This piece closes the rear of a ducted drone, between two 305 mm ducts centred at (±184, 328). Coordinates are x from the centre line, y aft of the middle rotors, z above ground, in mm.

- Body: ends at y 325, with a 40.6 × 26.6 opening at z 149 for location and cables.
- Stereo camera, 108 × 24.5 × 12.5: looks aft at y 488, z 137.5, behind a 132 × 30 × 2 bezel with screws 120 apart. Its back takes a right-angled USB plug, 12.4 × 14 × 9, and a 1.5 mm foam pad squeezed to 1.
- Satellite receiver, 40 across and 16 high: stands on a 72 × 2 plate at y 418, top face z 128, three screws on a 52 circle. It needs a view of the sky and goes in from below.
- Corner guards: from x ±150 below z 139, from x ±174.8 at full height. Their 10 × 6 metal ribs reach x ±90; screws from below at (±104, 467, 126) and (±161, 485, 130).

A bump can put 3.6 kN into a guard. Rain; 40 a year.

The receiver sits under the skin, so the skin must pass radio signals. PA12 does; carbon would not. Sintering forms the pockets and undercuts without moulds, and the walls are mostly 2 mm.

A hollow tongue, 40 × 26 and 10 mm long, enters the body with a 0.3 mm glue line and passes cables through its 35 × 21 bore. The camera's pocket is 108.6 × 25.1, with pilot holes for the bezel. A 72.5 mm recess takes the receiver's plate from below; a slot beside the receiver lets its lead out and is covered by the plate.

At each guard the tail keeps the upper half of a 24 mm lap, so the guard comes off downward. The rib's end lies in a groove with 2 mm walls round most of it, which spreads its load beyond the screws. Whether this bears 3.6 kN is to be tested.

The part in build123d (millimetres):

```python
"""Tail shell."""

import math
from bisect import bisect
from functools import cache
from build123d import *

LENGTH, WIDTH = 980, 700
FRONT_R, REAR_R = 165, 159  # corners of the outline
WALL = 2
PITCH = 328
CORNER_X, MIDDLE_X = 184, 192
CORNER_BORE, MIDDLE_BORE = 305, 292
FLAT_X, FLAT_Z, FLAT_FRONT, FLAT_REAR = 41, 228, -245, 88  # the flat facet of the spine
NOSE_Z = 202
TAIL_RAMP = [(250, 209), (PITCH, 197), (LENGTH / 2, 157)]  # y, z
EDGE_R, UNDER_R = 3.5, 3  # rounding of the outer edge and of the ducts' outlets
CREST_X, CREST_Y = WIDTH / 2 - EDGE_R, LENGTH / 2 - EDGE_R
WEB_Y = 161  # the webs between the ducts, which carry the legs
STATIONS = (0, 41, 56, 78, 96, 140, 190, 250, 300, 360)
DECK = {
    -490: (210, 205, 201, 193, 186, 175, 167, 157, 149, 141),
    -420: (219, 213, 208, 200, 192, 178, 167, 156, 147, 139),
    -350: (227, 220, 215, 207, 199, 183, 168, 155, 146, 138),
    -290: (233, 225, 220, 212, 205, 188, 170, 155, 147, 140),
    -235: (237, 228, 223, 215, 208, 190, 171, 156, 149, 142),
    -160: (237, 228, 223, 215, 208, 191, 171, 157, 150, 143),
    -80: (237, 228, 223, 216, 209, 193, 175, 161, 152, 144),
    0: (236, 228, 224, 218, 213, 200, 187, 174, 165, 157),
    90: (235, 228, 224, 219, 215, 207, 199, 189, 182, 175),
    160: (229, 222, 219, 216, 213, 207, 201, 192, 186, 181),
    200: (225, 218, 215, 212, 210, 205, 200, 192, 186, 181),
    260: (219, 212, 210, 206, 203, 199, 195, 190, 186, 182),
    328: (209, 205, 202, 197, 190, 185, 182, 180, 179, 180),
    410: (191, 188, 184, 173, 161, 159, 162, 168, 173, 178),
    490: (169, 166, 164, 158, 153, 154, 156, 162, 168, 174),
}
BELLY = {  # inboard of the ducts' outlets
    -490: (113, 113, 113, 123, 131, 136, 139, 129, 118, 110),
    -420: (126, 126, 126, 129, 132, 134, 133, 124, 115, 108),
    -350: (136, 136, 135, 133, 131, 126, 120, 115, 112, 109),
    -290: (123, 123, 122, 120, 118, 115, 112, 112, 113, 113),
    -235: (97, 97, 96, 95, 94, 95, 99, 99, 99, 111),
    -160: (90, 90, 90, 90, 91, 94, 99, 98, 97, 105),
    -80: (88, 88, 88, 88, 89, 94, 99, 99, 101, 107),
    0: (88, 88, 88, 90, 93, 102, 112, 118, 120, 123),
    90: (95, 95, 96, 98, 101, 113, 128, 136, 139, 139),
    160: (95, 95, 95, 95, 95, 106, 131, 138, 141, 142),
    200: (93, 93, 92, 91, 90, 96, 130, 139, 142, 143),
    260: (108, 108, 108, 108, 108, 114, 130, 140, 144, 146),
    328: (123, 123, 123, 123, 124, 127, 132, 139, 145, 148),
    410: (124, 124, 124, 124, 124, 124, 126, 133, 141, 147),
    490: (118, 118, 118, 119, 122, 122, 124, 130, 137, 143),
}
NOSE_CREASE = [(54, -CREST_Y), (52, -456), (40, -420), (24, -377), (17, -PITCH), (25, -283), (FLAT_X, FLAT_FRONT)]
HUMP_CREASE = [(FLAT_X, FLAT_REAR), (46, 112), (51, 136), (54, WEB_Y)]
TAIL_CREASE = [HUMP_CREASE[-1], (52, 198), (41, 238), (25, 282), (17, PITCH), (23, 372), (39, 413), (61, 451), (78, CREST_Y)]
DUCTS = {
    "front": (CORNER_X, -PITCH, CORNER_BORE, (4, 5, 7, 11, 20, 12, 14, 14, 6, 4, 4, 4)),
    "middle": (MIDDLE_X, 0, MIDDLE_BORE, (4, 5, 7, 9, 9, 8, 5, 8, 9, 8, 6, 5)),
    "rear": (CORNER_X, PITCH, CORNER_BORE, (4, 4, 4, 4, 5, 12, 14, 14, 12, 9, 7, 5)),
}
FOOT_H, LEG_TAPER = 3, 7
LEG_ROOT, FOOT_INNER, FOOT_OUTER, LEG_END = 96, 156, 175, 181
LEG_BLEND = [(111, 88), (125, 78), (137, 64), (146, 46), (152, 24)]
TAIL_Y = 325
BULKHEAD = 3
SPIGOT = 10
TAIL_SPIGOT, TAIL_SPIGOT_Z = (40, 26), 149
LAP = 24
GUARD_X = 150
GUARD_FLOAT = 0.8
GUARD_LAPS = [(160, 484), (342.5, 306)]
RIB_T = 6
RIB_W = 10
RIB_WALL = 1
RIB_PLAY = 0.6
RIB_ARC, RIB_SCREWS = (-35, 125), [(160, -30), (158.5, -8.5), (158.5, 98), (160, 120)]  # radii, and degrees round the duct from the aircraft's end toward its side
RIB_EASE, RIB_EASE_SHIFT = 2.5, 3.5  # toward its ends, where it is not bonded, the rib leaves the duct a full wall
RIB_PLANES = {-1: (128, -4, -4.5), 1: (137, 4.5, -2)}  # front and rear: height on the duct's axis, and degrees of rise along x and y
SEAL_GAP = 1
PILOT_D = 2.3
BEZEL = (132, 30)
BEZEL_T = 2
BEZEL_R = 5
BEZEL_PITCH = 120
CAMERA = (108, 24.5, 12.5)
BAY_WAY = (56, 17)
TAIL_CAMERA_Z = 137.5
GPS_Y = 418
GPS_Z = 128
GPS_D = 40
GROUND_D = 72
GROUND_PCD = 52
GPS_SLOT = (5, 33)  # for the receiver's lead: its width, and how far out it reaches; the ground plane covers it
GROUND_HOLES = [(GROUND_PCD / 2 * math.sin(math.radians(a)), GROUND_PCD / 2 * math.cos(math.radians(a))) for a in (0, 120, 240)]


def through(xs, values, x):
    """The value at x on a smooth curve that passes through the given ones and never overshoots them."""
    k = min(max(bisect(xs, x) - 1, 0), len(xs) - 2)
    rates = [(b - a) / (q - p) for a, b, p, q in zip(values, values[1:], xs, xs[1:])]
    slopes = [rates[0], *(2 * p * q / (p + q) if p * q > 0 else 0 for p, q in zip(rates, rates[1:])), rates[-1]]
    h = xs[k + 1] - xs[k]
    t = (x - xs[k]) / h
    return (1 + 2 * t) * (1 - t) ** 2 * values[k] + t * (1 - t) ** 2 * h * slopes[k] + t * t * (3 - 2 * t) * values[k + 1] + t * t * (t - 1) * h * slopes[k + 1]


def height(lines, x, y):
    return through(list(lines), [through(STATIONS, row, abs(x)) for row in lines.values()], y)


def spine_z(y):
    """Height of the nose ramp, the flat facet and the tail ramp."""
    if y < FLAT_REAR:
        return min(FLAT_Z, FLAT_Z + (y - FLAT_FRONT) * (FLAT_Z - NOSE_Z) / (LENGTH / 2 + FLAT_FRONT))
    return through(*zip((FLAT_REAR, FLAT_Z), *TAIL_RAMP), y)


def top_z(x, y):
    return min(height(DECK, x, y), spine_z(y))


def belly_z(x, y):
    return height(BELLY, x, y)


def leg_drop(x, y):
    """How far the leg reaches below the belly at this point of a web."""
    if abs(y) != WEB_Y or not LEG_ROOT < x < LEG_END:
        return 0
    if x >= FOOT_INNER:
        return (belly_z(x, y) - FOOT_H) * min(1, (LEG_END - x) / (LEG_END - FOOT_OUTER))
    return belly_z(x, y) - through(*zip((LEG_ROOT, belly_z(LEG_ROOT, y)), *LEG_BLEND, (FOOT_INNER, FOOT_H)), x)


def steps(start, end, count):
    return [start + (end - start) * k / count for k in range(count + 1)]


def line(a, b, count):
    return [a, *list(zip(steps(a[0], b[0], count), steps(a[1], b[1], count)))[1:-1], b]


def curve(points):
    return Edge.make_spline([Vector(p) for p in points], parameters=list(range(len(points))))


def crests():
    """The outer edge of one side from nose to tail, less its rounding: runs of points for each of the three ducts."""
    def corner(radius, end):
        return [(WIDTH / 2 - radius + (radius - EDGE_R) * math.sin(a), end * (LENGTH / 2 - radius + (radius - EDGE_R) * math.cos(a))) for a in steps(0, math.pi / 2, 6)]

    front, rear = corner(FRONT_R, -1), corner(REAR_R, 1)[::-1]
    side = lambda *ys: [line((CREST_X, a), (CREST_X, b), 5) for a, b in zip(ys, ys[1:])]
    return [[line(NOSE_CREASE[0], front[0], 9), front, *side(front[-1][1], -280, -230, -WEB_Y)], side(-WEB_Y, -95, -45, 45, 95, WEB_Y), [*side(WEB_Y, 230, 280, rear[0][1]), rear, line(rear[-1], TAIL_CREASE[-1], 9)]]


def creases():
    """The edge of the spine from nose to tail, in runs of points."""
    node = (FLAT_X, -WEB_Y)
    return [NOSE_CREASE, line(NOSE_CREASE[-1], node, 4), line(node, HUMP_CREASE[0], 16), HUMP_CREASE, TAIL_CREASE]


def web(start, legs):
    """The middle of a web from the spine to the outer edge, in runs of points."""
    stops = [(x, start[1]) for x in (start[0], LEG_ROOT, FOOT_INNER, FOOT_OUTER, LEG_END, CREST_X)]
    if not legs:
        return [line(start, stops[-1], 12)]
    return [line(a, b, count) for a, b, count in zip(stops, stops[1:], (3, 7, 3, 3, 6))]


def lip(level, reach, radius, inset):
    """(s, z) from a wall at s = 0 round a lip and on along the surface level(s) to s = reach."""
    radius = max((radius ** -4 + (0.75 * reach) ** -4) ** -0.25, inset + 0.6)  # a narrow land takes a smaller lip
    slope = math.atan((level(min(radius + 3, reach)) - level(radius - 3)) / (min(radius + 3, reach) - radius + 3))
    centre = level(radius) - radius / math.cos(slope)
    arc = [(radius - (radius - inset) * math.cos(a), centre + (radius - inset) * math.sin(a)) for a in steps(0, math.pi / 2 - slope, 3)]
    start, off = arc[-1][0], arc[-1][1] - level(arc[-1][0]) + inset
    return arc + [(s, level(s) - inset + off * (reach - s) / (reach - start)) for s in steps(start, reach, 3)[1:]]


def duct_profile(name, x, y, inset):
    """The skin's section from a point of the belly round the duct's wall to the same point of the deck."""
    cx, cy, bore, radii = DUCTS[name]
    far = math.hypot(x - cx, y - cy)
    reach = far - bore / 2
    at = lambda s: (x + (cx - x) * (reach - s) / far, y + (cy - y) * (reach - s) / far)
    radius = through(range(-30, 391, 30), (radii[-1], *radii, *radii[:2]), math.degrees(math.atan2(y - cy, x - cx)) % 360)
    inlet = lip(lambda s: top_z(*at(s)), reach, radius, inset)
    outlet = [(s, -z) for s, z in lip(lambda s: -belly_z(*at(s)), reach, UNDER_R, inset)][::-1]
    drop = 0 if inset else leg_drop(x, y)
    share = drop / (belly_z(x, y) - FOOT_H)
    taper, sole = LEG_TAPER * share ** 2, share ** 4
    foot = [(s + taper * (reach - s) / reach, z - drop + sole * (outlet[0][1] - z) * (k < 4)) for k, (s, z) in enumerate(outlet)]
    foot[4:] = [(s, z + foot[3][1] - outlet[3][1] + drop) for s, z in foot[4:]]
    return [(*at(s), z) for s, z in (*foot, (inset, outlet[-1][1] + 3), *inlet)]


def edge_profile(x, y, inset):
    """The section of the outer edge, from belly to deck."""
    low, high, radius = belly_z(x, y) + inset, top_z(x, y) - inset, FRONT_R if y < 0 else REAR_R
    if inset:
        return [(x, y, low), (x, y, high)]
    out = Vector(*(math.copysign(max(abs(v) - size / 2 + radius, 0), v) for v, size in ((x, WIDTH), (y, LENGTH)))).normalized() * EDGE_R
    turn = [(math.sin(a), EDGE_R * (1 - math.cos(a))) for a in steps(0, math.pi / 2, 3)]
    return [(x + out.X * s, y + out.Y * s, low + z) for s, z in turn] + [(x + out.X * s, y + out.Y * s, high - z) for s, z in turn[::-1]]


def lofted(runs, bands):
    """Faces lofted through the rings that the profiles' points form, band by band."""
    rings = [Wire([curve([profile[k] for profile in run]) for run in runs]) for k in range(bands[-1] + 1)]
    return [face for a, b in zip(bands, bands[1:]) for face in Shell.make_loft(rings[a:b + 1], ruled=b - a == 1).faces()]


@cache
def skin(inset=0.0):
    """The airframe as one solid; with an inset, the room inside its wall."""
    back = lambda runs: [run[::-1] for run in runs[::-1]]
    (ahead, abeam, astern), spine = crests(), creases()
    edge = ahead + abeam + astern
    front_web, rear_web = web(spine[2][0], not inset), web(spine[4][0], not inset)
    borders = {"front": spine[:2] + front_web + back(ahead),
               "middle": spine[2:4] + rear_web + back(abeam) + back(front_web),
               "rear": spine[4:] + back(astern) + back(rear_web)}
    left = [face for name, runs in borders.items() for face in lofted([[duct_profile(name, *p, inset) for p in run] for run in runs], (0, 3, 6, 7, 8, 11, 14))]
    across = lambda p: line(p, (-p[0], p[1]), 3)
    outline = [*edge, across(TAIL_CREASE[-1]), *back([[(-x, y) for x, y in run] for run in edge]), across(NOSE_CREASE[0])[::-1]]
    level = lambda p, run: [(p[0], *q[1:]) for q in edge_profile(*run[0], inset)] if run[0][0] == -run[-1][0] else edge_profile(*p, inset)
    rim = lofted([[level(p, run) for p in run] for run in outline], (0, 1) if inset else (0, 3, 4, 7))
    facets = [Face.make_surface_from_curves(*(curve([(side * x, y, surface(x, y) - up * inset) for x, y in run]) for side in (1, -1)))
              for run in spine for surface, up in ((top_z, 1), (belly_z, -1))]
    return Solid(Shell([*left, *(face.mirror(Plane.YZ) for face in left), *rim, *facets])).fix()


CUT = Mode.SUBTRACT


def block(x0, x1, y0, y1, z0=-10, z1=260):
    (x0, x1), (y0, y1), (z0, z1) = sorted((x0, x1)), sorted((y0, y1)), sorted((z0, z1))
    return Solid.make_box(x1 - x0, y1 - y0, z1 - z0, Plane((x0, y0, z0)))


def brick(x0, x1, y0, y1, z0=-10, z1=260, mode=Mode.ADD):
    add(block(x0, x1, y0, y1, z0, z1), mode=mode)


def rod(d, z0, z1, mode=Mode.ADD):
    add(Solid.make_cylinder(d / 2, abs(z1 - z0), Plane((0, 0, min(z0, z1)))), mode=mode)


def pad(size, radius, z0, z1, mode=Mode.ADD):
    outline = Wire.make_rect(*size[:2], Plane((0, 0, z0)))
    add(Solid.extrude(Face(outline.fillet_2d(radius, outline.vertices())), (0, 0, z1 - z0)), mode=mode)


def grown(size, by):
    return (size[0] + 2 * by, size[1] + 2 * by)


def facing(origin, way):
    """A place whose z points the given way; its x lies along x, or along y where z does."""
    return Plane(origin, x_dir=(0, 1, 0) if way[0] else (1, 0, 0), z_dir=way).location


UP = (0, 0, 1)
AHEAD = (0, -1, 0)


def spigot(size, length=SPIGOT):
    """A hollow tongue, through which the cables pass from section to section."""
    pad(size, 5, -2, length)
    pad(grown(size, -2.5), 3, -BULKHEAD - 3, length, CUT)


def bay_holes(unit):
    """Recess for a cover, pocket for the unit and its pad, way for its plug and pilots for two screws; z points into the shell."""
    pad(grown(BEZEL, 0.4), BEZEL_R + 0.4, -30, 0, CUT)
    pad(grown(unit, 0.3), 3, 0, unit[2] + SEAL_GAP, CUT)
    pad(BAY_WAY, 4, 0, CAMERA[2] + SEAL_GAP + WALL + 1, CUT)
    with Locations((-BEZEL_PITCH / 2, 0), (BEZEL_PITCH / 2, 0)):
        rod(PILOT_D, 0, 10, CUT)


def lap_z(x, y):
    return round((top_z(x, y) + belly_z(x, y)) / 2)


def round_duct(end, radius, angle):
    return (CORNER_X + radius * math.sin(math.radians(angle)), end * (PITCH + radius * math.cos(math.radians(angle))))


def rib_plane(end):
    """The underside of a left guard's rib."""
    z, along_x, along_y = RIB_PLANES[end]
    a, b = math.tan(math.radians(along_x)), math.tan(math.radians(along_y))
    return Plane((CORNER_X, end * PITCH, z), x_dir=(1, 0, a), z_dir=(-a, -b, 1))


def on_rib(end, x, y):
    """The point of a rib's outline that lies, at half its thickness, over this point of the plan."""
    middle = rib_plane(end).offset(RIB_T / 2)
    return tuple(middle.to_local_coords(middle.intersect(Axis((x, y, 0), UP))))[:2]


def rib_holes(end):
    return [on_rib(end, *round_duct(end, *place)) for place in RIB_SCREWS]


def rib_screws(end, side=1):
    """Where a rib's screws bear; z points up."""
    plane, flip = rib_plane(end), lambda v: Vector(side * v.X, v.Y, v.Z)
    return [Plane(flip(plane.from_local_coords((u, v, 0))), z_dir=flip(plane.z_dir)).location for u, v in rib_holes(end)]


def rib_plan(end, by):
    """A left rib's outline in plan, grown by so much."""
    inset, corner = RIB_WALL + RIB_PLAY - by, FRONT_R if end < 0 else REAR_R
    inner, outer = CORNER_BORE / 2 + inset, CORNER_BORE / 2 + inset + RIB_W + 2 * by
    beyond = math.degrees((by + GUARD_FLOAT) / inner) if by else 0
    first, last = RIB_ARC[0] - beyond, RIB_ARC[1] + beyond
    arcs = [Edge.make_three_point_arc(*[round_duct(end, radius, angle) for angle in steps(first, last, 2)]) for radius in (inner, outer)]
    sector = Face(Wire([*arcs, *[Edge.make_line(arcs[0] @ t, arcs[1] @ t) for t in (0, 1)]]))
    eased = sector - Face(Wire.make_circle(inner + RIB_EASE, Plane((*round_duct(end, -RIB_EASE_SHIFT, sum(RIB_ARC) / 2), 0), x_dir=(-1, -end, 0))))
    hull = Wire.make_rect(WIDTH - 2 * inset, LENGTH - 2 * inset)
    return (eased & Face(hull.fillet_2d(corner - inset, hull.vertices()))).faces()[0]


def rib_groove(end, side=1, wall=0):
    """Cuts the groove that a rib enters from below; with a wall, the room that its housing takes."""
    below = rib_plane(end).location * block(-250, 250, -250, 250, -80, RIB_T + wall)
    groove = (Solid.extrude(rib_plan(end, RIB_PLAY + wall), (0, 0, 200)) & below).solids()[0]
    add(groove if side > 0 else groove.mirror(Plane.YZ), mode=CUT)


def rib_housing(end, side, screw):
    rib_groove(end, side, WALL)
    with Locations(rib_screws(end, side)[screw]):
        rod(9, 0, 22, CUT)


def rib_seat(end, side, screws):
    rib_groove(end, side)
    with Locations(*rib_screws(end, side)[screws]):
        rod(PILOT_D, 0, 20, CUT)


TAIL_JOINT = facing((0, TAIL_Y, TAIL_SPIGOT_Z), AHEAD)
TAIL_BAY = facing((0, LENGTH / 2 - BEZEL_T, TAIL_CAMERA_Z), AHEAD)


def guard_laps(end):
    """Cuts the lower halves of the two laps away from a nose or tail, and the seats for the guards' ribs."""
    x, y = GUARD_LAPS[0]
    for side in (1, -1):
        brick(side * (GUARD_X - GUARD_FLOAT), side * 200, end * 440, end * 500, 0, lap_z(x, end * y), CUT)
        rib_seat(end, side, slice(0, 2))


with BuildPart() as room:
    add(skin(WALL) & block(6 - GUARD_X, GUARD_X - 6, TAIL_Y + BULKHEAD, LENGTH / 2))
    with Locations(TAIL_BAY):
        pad(grown(BEZEL, 3), BEZEL_R, -5, CAMERA[2] + SEAL_GAP + WALL, CUT)
    with Locations((0, GPS_Y, GPS_Z)):
        rod(GROUND_D + 5, -20, 10, CUT)
    for side in (1, -1):
        rib_housing(1, side, 0)
with BuildPart() as tail:
    add(skin() & block(-GUARD_X - LAP, GUARD_X + LAP, TAIL_Y, LENGTH / 2 + 5))
    add(room.part, mode=CUT)
    guard_laps(1)
    with Locations(TAIL_JOINT):
        spigot(TAIL_SPIGOT)
    with Locations(TAIL_BAY):
        bay_holes(CAMERA)
    with Locations((0, GPS_Y, GPS_Z)):
        rod(GROUND_D + 0.5, -20, 0, CUT)
        rod(GPS_D + 2, 0, 11, CUT)
        with Locations((0, -GPS_SLOT[1] / 2)):
            pad(GPS_SLOT, 2, 0, 11, CUT)
        with Locations(*GROUND_HOLES):
            rod(PILOT_D, 0, 11, CUT)

result = tail.part
```
